A fire nozzle needs a fixed body in its mouth that spreads 50 L/s into a hollow cone of 120 degrees at 1.0 MPa. All distances are from the nozzle's mouth face, on the jet axis.

- Throat: 60 bore, opening at 60 degrees to the axis over the last 2.3 mm, to 68 at the mouth.
- Support: a three-spoked disc in the waterway, 12.7 thick, front face 148.5 behind the mouth, with a central hole of 10.3. The waterway is open behind it.
- Sleeve: an 80 bore slides forward past the mouth to gather the cone into a straight jet, so water must also pass between it and your piece.

The water may be salty or gritty. We need 20 a year.

The gap sets the flow. At 1.0 MPa water leaves at 44.7 m/s, so 50 L/s need at least 1,120 mm². I put a 60-degree cone parallel to the throat's lip, its edge 7 mm ahead of the mouth. The ring gap is then 6.6 mm wide and 1,170 mm² at its narrowest.

The edge is 66 across. That leaves 7 mm to the sleeve, or 1,600 mm², so the sleeve doesn't throttle the straight jet. A 16 mm stem leaves 2,600 mm² in the throat, and a 20 mm radius leads the water from stem to cone.

The water pushes forward with at most 1 MPa × 2,827 mm² = 2.8 kN. The stem's shoulder sits on the disc, and an M10 end 27 long takes a lock nut behind it. In the 7.8 mm relief this load makes 59 MPa.

It is turned from 304 bar, which stands salt water if it is rinsed after use, with the tailstock steadying the slender stem.

CAD program (CadQuery, mm):

```python
"""Baffle. z points along the jet; the nozzle's mouth face lies at z = 176, its rear end at z = 0."""

import math
import cadquery as cq

PLATE_13 = 12.7
SPIGOT_L = 6
GLAND_DEPTH = 2.8
NOZZLE_L = 176
BAFFLE_D = 66
BAFFLE_GAP = 7
FOG_ANGLE = 60
BAFFLE_THREAD = 27
STEM_D = 16
SPIDER_T = PLATE_13
FLARE_R = 20


def sin(degrees):
    return math.sin(math.radians(degrees))


def cos(degrees):
    return math.cos(math.radians(degrees))


def tan(degrees):
    return math.tan(math.radians(degrees))


SEAL_SEAT = SPIGOT_L + GLAND_DEPTH  # depth of the seal's recess in the nozzle's rear end; the disc's rear face lies 6 ahead of its floor
SPIDER_Z = SEAL_SEAT + 6

foot, head = SPIDER_Z + SPIDER_T, NOZZLE_L + BAFFLE_GAP

# The stem runs into the cone through an arc tangent to both
corner = head - (BAFFLE_D - STEM_D) / 2 / tan(FOG_ANGLE)
back = FLARE_R * tan(FOG_ANGLE / 2)

# Half the section, in (radius, z)
baffle = (
    cq.Workplane("XZ")
    .moveTo(0, foot - BAFFLE_THREAD)
    .lineTo(4, foot - BAFFLE_THREAD)
    .lineTo(5, foot - BAFFLE_THREAD + 1)
    .lineTo(5, foot - 3)
    .lineTo(3.9, foot - 3)
    .lineTo(3.9, foot)
    .lineTo(STEM_D / 2, foot)
    .lineTo(STEM_D / 2, corner - back)
    .tangentArcPoint((STEM_D / 2 + back * sin(FOG_ANGLE), corner + back * cos(FOG_ANGLE)), relative=False)
    .lineTo(BAFFLE_D / 2, head)
    .lineTo(BAFFLE_D / 2, head + 5)
    .lineTo(BAFFLE_D / 2 - 1, head + 6)
    .lineTo(0, head + 6)
    .close()
    .revolve(360, (0, 0, 0), (0, 1, 0))
)

result = baffle
```
